Hot droplets from the arc of a vacuum interrupter can pierce its thin bellows. A shield that travels with the moving stem should guard the bellows' inner end.

Take the stem's shoulder as zero, positive away from the arc.

- The stem's neck, 32 mm across, comes up to the shoulder from the arc's side; the shoulder is 47.8 mm across.
- The bellows starts at zero, is 62 mm across and 73.5 mm long when shut. Its plain end, 2.5 mm long, is brazed round the shoulder and may rest on the shield; don't touch its folds.
- An alumina insulator with an 86 mm bore surrounds the shield and slips over it during assembly.
- A fixed metal ring, 72 mm in the bore, begins at 56.5 mm; the stem can move 16.5 mm toward it.
- High voltage, up to a 75 kV impulse: no sharp rim.
- The stem carries 1,250 A at 50 Hz.
- Joined in a vacuum furnace; 6,000 a year.

The shield has to clear the 62 mm bellows and stay well off the insulator's 86 mm bore. A thin drawn cup does both: 68 mm outside in 0.8 mm sheet, which leaves 2.2 mm round the bellows and 9 mm to the insulator.

Stainless 304L withstands droplets better than copper and is non-magnetic. The cup is blanked, drawn and pierced, then nickel plated so that the braze wets it.

It is 22 mm tall and covers the first 21 mm of the bellows, the end nearest the arc. After 16.5 mm of travel its rim is still almost 19 mm short of the fixed ring. The floor lies on the arc's side of the shoulder, with a 32.2 mm hole that centres it on the neck.

The rim's two edges are rounded 0.35 mm, nearly a full round on this sheet, which tumbling can do. The bend has 2 mm inside.

The model, in FreeCAD:

```python
"""Bellows shield. Zero is the stem's shoulder, as in the brief, but +Z points toward the arc."""

import math

import FreeCAD as App
import Part
from FreeCAD import Vector

BRAZE = 0.2  # play of a brazed spigot, on its diameter
SHIELD_D, SHIELD_H, SHIELD_T, SHIELD_R, SHIELD_EDGE = 68, 22, 0.8, 2, 0.35
MOVING_NECK_D = 32

hole_r = (MOVING_NECK_D + BRAZE) / 2
outer_r = SHIELD_D / 2
inner_r = outer_r - SHIELD_T
rim_z = SHIELD_T - SHIELD_H

# both bends turn about the same centre
bend_x, bend_z = inner_r - SHIELD_R, -SHIELD_R


def bend_point(radius, angle):
    """A point of a bend in the XZ plane, its angle in degrees from +X."""
    a = math.radians(angle)
    return Vector(bend_x + radius * math.cos(a), 0, bend_z + radius * math.sin(a))


def bend(radius, start, end):
    """The arc of a bend between two angles."""
    return Part.Arc(bend_point(radius, start), bend_point(radius, (start + end) / 2), bend_point(radius, end)).toShape()


hole_top = Vector(hole_r, 0, SHIELD_T)
hole_bottom = Vector(hole_r, 0, 0)
rim_outer = Vector(outer_r, 0, rim_z)
rim_inner = Vector(inner_r, 0, rim_z)

profile = Part.Wire([
    Part.makeLine(hole_top, bend_point(SHIELD_R + SHIELD_T, 90)),
    bend(SHIELD_R + SHIELD_T, 90, 0),
    Part.makeLine(bend_point(SHIELD_R + SHIELD_T, 0), rim_outer),
    Part.makeLine(rim_outer, rim_inner),
    Part.makeLine(rim_inner, bend_point(SHIELD_R, 0)),
    bend(SHIELD_R, 0, 90),
    Part.makeLine(bend_point(SHIELD_R, 90), hole_bottom),
    Part.makeLine(hole_bottom, hole_top),
])
shield = Part.Face(profile).revolve(Vector(0, 0, 0), Vector(0, 0, 1), 360)

rim_edges = [e for e in shield.Edges
             if isinstance(e.Curve, Part.Circle) and e.CenterOfMass.z < rim_z + 0.1]
shield = shield.makeFillet(SHIELD_EDGE, rim_edges)

result = shield
Part.show(result)
```
